In a walking rig, a crank rocks the thigh through one connecting link, which is this part.

- Pin centres: 230 mm apart.
- Each end turns on an 8 mm pin in a flanged bronze bush: 12 mm outside, barrel 6 mm long beyond a 16 mm flange. The flanges face the crank and the thigh, on the same side of the link.
- At the crank the bush sees full turns, 30 a minute, and must not creep in its seat. At the thigh it only rocks.
- Load: push or pull up to 1100 N, when somebody holds the foot.
- A washer runs close to the barrel's free end, so the link must not be thicker than the barrel is long.
- Indoors, little oil; 20 a year.

A flat bar with two eyes does this job, laser-cut from S355. It is 5 mm thick, so the 6 mm barrel stands 1 mm proud and the washer meets bronze, not steel.

The shank is 18 mm wide with two slots of 9 mm, which leaves two strips of 4.5 mm. In tension, 1100 N on 45 mm² is 24 MPa. Pushing is the harder case: sideways the slotted section has 9 × 5³ / 12 = 94 mm⁴, and over 230 mm it buckles at about 3600 N, three times the load.

The eyes are 22 mm across and leave 5 mm round each seat. Both seats are reamed in one set-up, which holds the centre distance, and led in from both faces for pressing.

At the crank end two M3 holes are tapped in from the rim, 36° apart, for screws that lock the bush against creeping.

The part in CadQuery (millimetres):

```python
"""Coupler."""

import math
import cadquery as cq

LEAD_IN = 0.4
COUPLER_BUSH_OUTSIDE = 12
COUPLER_L = 230
COUPLER_T, COUPLER_W, COUPLER_EYE_D, COUPLER_SLOT_W, COUPLER_SLOTS = 5, 18, 22, 9, [(14, 109), (121, 216)]
COUPLER_SET_ANGLES = (-18, 18)


def polar(radius, angle):
    return radius * math.cos(math.radians(angle)), radius * math.sin(math.radians(angle))


def facing(origin, normal):
    """A place on a face, for a hole that goes in against the normal."""
    return cq.Plane(origin=origin, normal=normal)


def through_seat(body, diameter, thickness, at=(0, 0)):
    """A seat that is led in from both faces."""
    for place in (facing((*at, thickness), (0, 0, 1)), facing((*at, 0), (0, 0, -1))):
        body = (
            body.copyWorkplane(cq.Workplane(place))
            .pushPoints([(0, 0)])
            .cskHole(diameter, diameter + 2 * LEAD_IN, 90)
        )
    return body


COUPLER_SET_AXES = [facing((0, COUPLER_L, COUPLER_T / 2), (*polar(1, angle), 0)) for angle in COUPLER_SET_ANGLES]

part = (
    cq.Workplane("XY")
    .box(COUPLER_W, COUPLER_L, COUPLER_T, centered=(True, False, False))
    .union(
        cq.Workplane("XY")
        .pushPoints([(0, 0), (0, COUPLER_L)])
        .circle(COUPLER_EYE_D / 2)
        .extrude(COUPLER_T)
    )
)
for start, end in COUPLER_SLOTS:
    part = part.cut(
        cq.Workplane("XY")
        .center(0, (start + end) / 2)
        .slot2D(end - start, COUPLER_SLOT_W, 90)
        .extrude(COUPLER_T)
    )
for along in (0, COUPLER_L):
    part = through_seat(part, COUPLER_BUSH_OUTSIDE, COUPLER_T, (0, along))
for axis in COUPLER_SET_AXES:
    part = part.cut(
        cq.Workplane(axis)
        .workplane(offset=COUPLER_EYE_D / 2)
        .circle(3 / 2)
        .extrude(-COUPLER_EYE_D / 3)
    )

result = part
```
